Meltwater, up to 8 litres a batch, has to run by its own weight from the bottom of a freeze dryer's chamber to a socket at the cabinet's left side, through a line that also stands full vacuum. From the centre of the 16.2 mm port on the outside of the chamber's 2 mm stainless wall, which faces down and 1° forwards, the socket's shoulder lies 328 mm left, 96 mm down and 1.5 mm forward, and its 12.9 mm spigot enters the line's end. Insulation reaches 30 mm below the chamber wall, both ends are welded, and 150 are needed a year.

Water has to run out by its own weight, so the line falls over its whole length and has a single bend. It is a stainless 304 tube of 16 mm diameter and 1.5 mm wall. That fits the port, gives a 13 mm bore for the socket's spigot and welds to both neighbours.

The tube starts level with the chamber's inside, so no lip holds water back. It drops towards a corner 85 mm below the wall, then runs left with a fall of 2°. Over 328 mm that makes 11 mm and brings it to the socket's height. A steady slope from port to socket would need a sharp turn inside the insulation.

The bend has a 40 mm radius, 2.5 times the diameter, which a tube bender makes without flattening it much. It begins about 46 mm below the wall, 16 mm clear of the insulation, so the foam closes round a straight tube.

CAD program (CadQuery, mm):

```python
"""Drain pipe."""

import math

import cadquery as cq

WIDTH = 720
FRONT_T = 1.5
NEST = 0.3  # room for the powder where panels lap
SIDE_X = WIDTH / 2 - FRONT_T - NEST
FALL = 1  # the chamber leans back by so many degrees, so that meltwater runs to the drain
WALL = 2
SOCKET_L = 34
DRAIN_D, DRAIN_BEND, DRAIN_DROP, DRAIN_FALL, PIPE_WALL = 16, 40, 85, 2, 1.5
DOWNWARD = cq.Vector(0, -math.sin(math.radians(FALL)), -math.cos(math.radians(FALL)))
LEFTWARD = cq.Vector(-math.cos(math.radians(DRAIN_FALL)), 0, -math.sin(math.radians(DRAIN_FALL)))
DRAIN_RUN = [
    DOWNWARD * -WALL,
    DOWNWARD * DRAIN_DROP,
    DOWNWARD * DRAIN_DROP + LEFTWARD * (SIDE_X + 4 - SOCKET_L),
]

path = cq.Wire.makePolygon(DRAIN_RUN).fillet(DRAIN_BEND)

result = (
    cq.Workplane(cq.Plane(origin=DRAIN_RUN[0], normal=DOWNWARD))
    .circle(DRAIN_D / 2)
    .circle(DRAIN_D / 2 - PIPE_WALL)
    .sweep(path)
)
```
